- Job: ties one side of a floor-standing battery module to the house wall, so that the tower can't tip.
- Datum: on the module's side seat plane, at mid-height, level with the tips of its rear fins.
- Module side: two M6 tapped seats, 43 mm in front of the datum, 28 mm above and below it.
- Wall: anywhere from 25 to 45 mm behind the datum. Fixing is by M8 anchors, driven straight from the front.
- In the anchors' way: a switch housing within 41 mm above and below the datum, and plugs beyond 63 mm.
- Room: 72 mm in front of the datum, 63 mm up and down, 40 mm outward.
- Load: 325 N away from the wall.
- Indoors or in a damp garage, hidden by a cover.
- 80,000 a year.

The wall's distance varies by 20 mm, so the ear has to slide on its screws. An angle does this: a leg on the module and a foot on the wall. It is stamped from 1.9 mm S235 in a progressive die and zinc plated against damp.

Two slots of 26.6 x 6.6 mm let the leg move 10 mm either way. The pull runs along them, so friction holds it: 325 N over two screws needs about 1.1 kN of clamping each at a friction of 0.15.

The foot is 124 mm high, just inside the plugs. Its anchor slots lie 49.5 mm above and below the middle, where a driver passes between switch and plugs. They are upright, 17 x 11 mm, to forgive a drill that wanders. The anchors sit about 14.5 mm from the leg, so the foot bends at 325 x 14.5 / 75 mm³ = 63 MPa, far below yield.

The part in build123d (millimetres):

```python
"""Wall ear. An angle that holds the fins off the wall. It slides on its two screws until its foot meets the wall, past a skirting board or out of plumb.
The origin is the datum, with x toward the wall, y up and z outward from the module."""

from build123d import *

CLEAR = {3: 3.4, 4: 4.5, 5: 5.5, 6: 6.6}  # clearance holes
LINK_X = 305
BRACKET_T = 1.9
BRACKET_R = 4
WALL_GAP, EAR_TRAVEL = 35, 10  # air behind the fins; each ear slides so far either way to meet the wall
EAR, EAR_SCREWS, ANCHOR_X, ANCHOR_Y = (61, 124, 26), [(-28, 43), (28, 43)], 320.5, 49.5
EAR_SLOT, EAR_PILOT = (CLEAR[6] + 2 * EAR_TRAVEL, CLEAR[6]), 6
ANCHOR_SLOT = (17, 11)  # upright, for M8 anchors with washers
CUT = Mode.SUBTRACT
MIDDLE = [(0, 0)]


def discs(d, z=0, at=MIDDLE, plane=Plane.XY):
    with BuildSketch(plane.offset(z)) as s:
        with Locations(*at):
            Circle(d / 2)
    return s.sketch


def slots(length, width, z=0, at=MIDDLE, plane=Plane.XY, angle=0):
    with BuildSketch(plane.offset(z)) as s:
        with Locations(*at):
            SlotOverall(length, width, rotation=angle)
    return s.sketch


def profile(corners, plane=Plane.XY):
    """An outline through corners (u, v) or (u, v, radius)."""
    if sum(a[0] * b[1] - a[1] * b[0] for a, b in zip(corners, corners[1:] + corners[:1])) < 0:
        corners = corners[::-1]
    with BuildSketch(plane) as s:
        Polygon(*[c[:2] for c in corners], align=None)
        for u, v, radius in (c for c in corners if len(c) == 3):
            fillet(s.vertices().sort_by_distance((u, v, 0))[0], radius)
    return s.sketch


def strip_sides(line, t, r):
    """The corners of the right and left side of a strip of thickness t along a middle line, with inside radius r at each bend."""
    points = [Vector(*p) for p in line]
    ways = [(b - a).normalized() for a, b in zip(points, points[1:])]
    sides = {-1: [], 1: []}
    for point, before, after in zip(points, ways[:1] + ways, ways + ways[-1:]):
        across = Vector(0, 0, 1).cross(before + after) * (t / 2 / (1 + before.dot(after)))
        turn = before.cross(after).Z
        for side, corners in sides.items():
            c = point + across * side
            corners.append((c.X, c.Y, r if turn * side > 0 else r + t) if abs(turn) > 1e-6 else (c.X, c.Y))
    return sides[-1], sides[1]


def strip(line, t, r, plane=Plane.XY):
    one_side, other = strip_sides(line, t, r)
    return profile(one_side + other[::-1], plane)


(leg, height, foot), mid = EAR, BRACKET_T / 2
with BuildPart() as p:
    extrude(strip([(-leg, mid), (WALL_GAP - mid, mid), (WALL_GAP - mid, foot)], BRACKET_T, BRACKET_T, Plane.XZ), height / 2, both=True)
    fillet(p.edges().filter_by(Axis.Z).group_by(Axis.X)[0] + p.edges().filter_by(Axis.X).group_by(Axis.Z)[-1], BRACKET_R)
    extrude(slots(*EAR_SLOT, at=[(-z, y) for y, z in EAR_SCREWS]), BRACKET_T, mode=CUT)
    extrude(discs(EAR_PILOT), BRACKET_T, mode=CUT)
    extrude(slots(*ANCHOR_SLOT, WALL_GAP, [(s * ANCHOR_Y, ANCHOR_X - LINK_X) for s in (-1, 1)], Plane.YZ), -BRACKET_T, mode=CUT)

result = p.part
```
